A motor driver board needs a cover that survives knocks on hired robot arms and leaves its sockets within reach. It seats on a flat face with a 49.9 mm spigot 0.7 mm high, held by M2 threads on a 57 mm circle at 45°, 135°, 225° and 325°; depths count from that face. The 47 mm board's outer side is at 2.3 mm, and from it stand a supply socket 15.5 mm wide, facing sideways toward -x with its mouth 23.2 mm from the axis and reaching 7.5 mm; an upright USB-C socket of 8.9 x 3.2 mm at (-4, 16.5), reaching 9.1 mm; and two upright sockets 4.5 mm wide, spanning x from -8.5 to 6.7 at y = -18.3 and reaching 8.3 mm. The host leaves 12 mm of depth, and 3,000 are built a year.

I turn the cap from 6061-T6: a round cup with a 1 mm wall takes knocks, and at this volume it needs no tool. It is 52 mm across and 9.2 mm deep, so the USB-C shell ends 0.1 mm inside the outer face and a plug can seat fully. The 50 mm bore drops over the spigot.

A flange 62 mm across and 1.5 mm thick carries the four screws. One of their holes follows the odd thread at 325°, so the cap goes on one way only and the windows always meet their sockets.

There are three windows: 17.6 x 6 mm in the side for the supply plug, and 9.8 x 4 mm and 16.4 x 5.8 mm in the floor for USB and the two small plugs. Their 1.6 mm corners let a 3 mm cutter make them all. The cap is anodised black.

The model, in CadQuery:

```python
"""Driver cap. z = 0 is its outer face, and z rises to the seat at 9.2, from which the brief's depths count back; x, y and angles are as seen from the open side."""

from math import cos, radians, sin
import cadquery as cq

CLEAR_D = {2: 2.2, 2.5: 2.7, 3: 3.2}
LEAD_IN = 0.3  # chamfer on spigots, seats and tapped mouths
EDGE = 0.2  # broken edges
BOARD_T = 1.6
BOARD_GAP = 2
CAP_D = 52
CAP_STANDS = 10.5
CAP_WALL = 1
CAP_SEAT_H = 1.3
CAP_FLANGE_D = 62
CAP_FLANGE_T = 1.5
CAP_M = 2
CAP_PCD = 57
CAP_ANGLES = (45, 135, 225, 325)  # one screw stands 10 degrees off the square, so the cap fits one way only
CAP_H, CAP_BORE = CAP_STANDS - CAP_SEAT_H, CAP_D - 2 * CAP_WALL
PLUG_H = 5.2
PLUG_FACE = -23.2
USB_AT = (-4, 16.5)
PLUG_WINDOW, USB_WINDOW, PH_WINDOW, PH_WINDOW_AT, WINDOW_CORNER = (17.6, 6), (9.8, 4), (16.4, 5.8), (-0.9, -18.3), 1.6
Z_REAR = CAP_STANDS
Z_BOARD = Z_REAR - BOARD_GAP - BOARD_T


def polar(r, angle):
    return r * cos(radians(angle)), r * sin(radians(angle))


CAP_PLACES = [polar(CAP_PCD / 2, angle) for angle in CAP_ANGLES]
Z_PLUG = Z_BOARD - PLUG_H / 2


def plug_window():
    """For the XT30 (2+2) plug."""
    return (
        cq.Workplane("YZ", origin=(PLUG_FACE, 0, Z_PLUG))
        .rect(*PLUG_WINDOW)
        .extrude(-CAP_D / 2)
        .edges("|X")
        .fillet(WINDOW_CORNER)
    )


def usb_window():
    """For the USB-C socket."""
    return cq.Workplane("XY").center(*USB_AT).rect(*USB_WINDOW).extrude(CAP_WALL).edges("|Z").fillet(WINDOW_CORNER)


def ph_window():
    """For the two JST PH plugs."""
    return cq.Workplane("XY").center(*PH_WINDOW_AT).rect(*PH_WINDOW).extrude(CAP_WALL).edges("|Z").fillet(WINDOW_CORNER)


flange = (
    cq.Workplane("XY", origin=(0, 0, CAP_H - CAP_FLANGE_T))
    .circle(CAP_FLANGE_D / 2)
    .extrude(CAP_FLANGE_T)
    .edges("%CIRCLE")
    .chamfer(EDGE)
)

# The cup opens upward, toward the board
cap = (
    cq.Workplane("XY")
    .circle(CAP_D / 2)
    .extrude(CAP_H)
    .faces("<Z")
    .edges()
    .chamfer(0.8)
    .union(flange)
    .faces(">Z")
    .workplane()
    .hole(CAP_BORE, CAP_H - CAP_WALL)
    .faces(">Z")
    .edges(cq.selectors.RadiusNthSelector(0))
    .chamfer(LEAD_IN)
)
cap = cap.faces(">Z").workplane(origin=(0, 0, CAP_H)).pushPoints(CAP_PLACES).hole(CLEAR_D[CAP_M])
for window in (plug_window(), usb_window(), ph_window()):
    cap = cap.cut(window)

result = cap
```
